- Loading surface of a platform trolley, lying inside a steel rim.
- Datum: centre of the platform, on the plane of the supports.
- Rim: inner faces at X = ±574.6 and Y = ±274.6 mm, top 12.7 mm above the datum. The surface must lie within 2 mm of the rim's top.
- Corner posts: 34.925 mm diameter at (±582.54, ±282.54) mm.
- Supports: bars 25.4 mm wide across the platform at X = 0 and ±412.7 mm, plus small brackets along the rim. Weld beads stand at the rim.
- Screws: 4.2 mm, entering 8.6 mm from below at (±206.35, ±258.6) and (±558.6, ±100) mm. Nothing may show on top.
- Load: 11 kN spread, or 1.84 kN on a stillage foot near each corner.
- Wet shoes and wash-down. 1,500 a year.

I choose 12 mm birch plywood, bought with phenolic film on both faces, and its routed edges are sealed. Smooth film is slippery under wet shoes, so the sheet is ordered with a wire-mesh pattern pressed into its upper film; the lower film is smooth. The top lies 0.7 mm below the rim. Under 11 kN the pressure is 0.0177 N/mm². Over 412.7 mm between bars, a strip 1 mm wide sees 377 Nmm, which on a modulus of 24 mm³ is 16 MPa. The stillage feet are to be tested.

The board is 1145.2 x 545.2 mm, leaving 2 mm all round for the coat and the frame's scatter. The corners are cut to 19.5 mm radius about the post axes, which keeps the same gap there. A 3 mm chamfer along the lower edge clears the weld beads, so the board sits flat.

The eight pilot holes are 3 mm in diameter and 9.2 mm deep. They are deeper than the screws reach, yet leave 2.8 mm of wood above.

The model, in CadQuery:

```python
"""Deck. Routed from film-faced sheet, wire-mesh face up, sealed at its cut edges and screwed from below."""

import cadquery as cq

LENGTH, WIDTH = 1200, 600
RAIL_W = 25.4
CROSS_W = 25.4
SOCKET_D = 34.925
LUG_HOLE_AT = 16
END_LUG_Y = 100
DECK_T, DECK_GAP, DECK_RELIEF_R = 12, 2, 19.5
DECK_CHAMFER = 3  # clears the weld beads on lugs, gussets and cross members
PILOT_D, PILOT_DEPTH = 3, 9.2
CASTOR_X = 500
INNER_X, INNER_Y = LENGTH / 2 - RAIL_W, WIDTH / 2 - RAIL_W
BAY = 2 * (INNER_X - CASTOR_X)  # between end rail and cross member; the castor stands in its middle
CROSS_PITCH = INNER_X - BAY - CROSS_W / 2
SOCKET_X, SOCKET_Y = (LENGTH - SOCKET_D) / 2, (WIDTH - SOCKET_D) / 2
SIDES = (-1, 1)
CORNERS = [(sx, sy) for sx in SIDES for sy in SIDES]
DECK_SCREWS = [(sx * CROSS_PITCH / 2, sy * (INNER_Y - LUG_HOLE_AT)) for sx, sy in CORNERS]
DECK_SCREWS += [(sx * (INNER_X - LUG_HOLE_AT), sy * END_LUG_Y) for sx, sy in CORNERS]

deck = (
    cq.Workplane("XY")
    .rect(2 * (INNER_X - DECK_GAP), 2 * (INNER_Y - DECK_GAP))
    .extrude(DECK_T)
    .cut(
        cq.Workplane("XY")
        .rarray(2 * SOCKET_X, 2 * SOCKET_Y, 2, 2)
        .circle(DECK_RELIEF_R)
        .extrude(DECK_T)
    )
    .faces("<Z")
    .edges()
    .chamfer(DECK_CHAMFER)
)
pilots = cq.Workplane("XY").pushPoints(DECK_SCREWS).circle(PILOT_D / 2).extrude(PILOT_DEPTH)

result = deck.cut(pilots)
```
